- Job: support the front edge of a case's sheet cover, which is 440 mm wide and screwed down only near its sides. Without support, its middle would sag behind the front panel when pressed.
- Datum: the back face of the front panel, at the case's centre line and the level of the cover's underside.
- Fixing points: three M4 studs in the panel at x = -125, 0 and 125 mm, 8.5 mm below the cover's underside.
- The cover ends 0.6 mm from the panel.
- Free width: 330 mm. Free height below the cover: 25 mm.
- Load: 100 N from a hand at any point of the edge.
- Dry room air; 800 a year.

An angle does this with one bend. One leg lies against the panel, and the other points backwards under the cover. It is punched from 1.5 mm steel and powder coated.

The upright leg is 16 mm high, so the studs pass near its middle and an M4 nut clears the bend. The top leg is 8 mm deep. The bend rounds off the first 2.5 mm, so the cover rests on the other 5.5 mm.

If a hand's 100 N acts at the tip, 6.5 mm from the upright leg, and spreads over 50 mm, the stress is 650 N·mm / 18.8 mm³ = 35 MPa, far below the steel's yield.

The length of 300 mm supports the middle, where the cover has no screws. Holes of 4.8 mm let the ledge be set level with the cover before the nuts are tightened.

The part in CadQuery (millimetres):

```python
"""Ledge. Angle behind the front panel; the cover's front edge lies on it.

The origin is at the middle stud on the panel's back face, 8.5 mm below the brief's datum; y points up and z backwards.
"""

import cadquery as cq

T, R = 1.5, 1  # sheet and inside bend radius
BEND = R + T
STUD_X, STUD_HOLE = 125, 4.8
LEDGE_L, LEDGE_H, LEDGE_W, LEDGE_UP = 300, 16, 8, 8.5  # under the cover's front edge

section = [
    (LEDGE_UP - LEDGE_H, 0),
    (LEDGE_UP, 0),
    (LEDGE_UP, LEDGE_W),
    (LEDGE_UP - T, LEDGE_W),
    (LEDGE_UP - T, T),
    (LEDGE_UP - LEDGE_H, T),
]
ledge = (
    cq.Workplane("YZ")
    .polyline(section)
    .close()
    .extrude(LEDGE_L / 2, both=True)
    .edges(">Y and <Z")
    .fillet(BEND)
    .edges(cq.selectors.NearestToPointSelector((0, LEDGE_UP - T, T)))
    .fillet(R)
    .faces("<Z")
    .workplane(origin=(0, 0, 0))
    .pushPoints([(k * STUD_X, 0) for k in (-1, 0, 1)])
    .hole(STUD_HOLE)
)

result = ledge
```
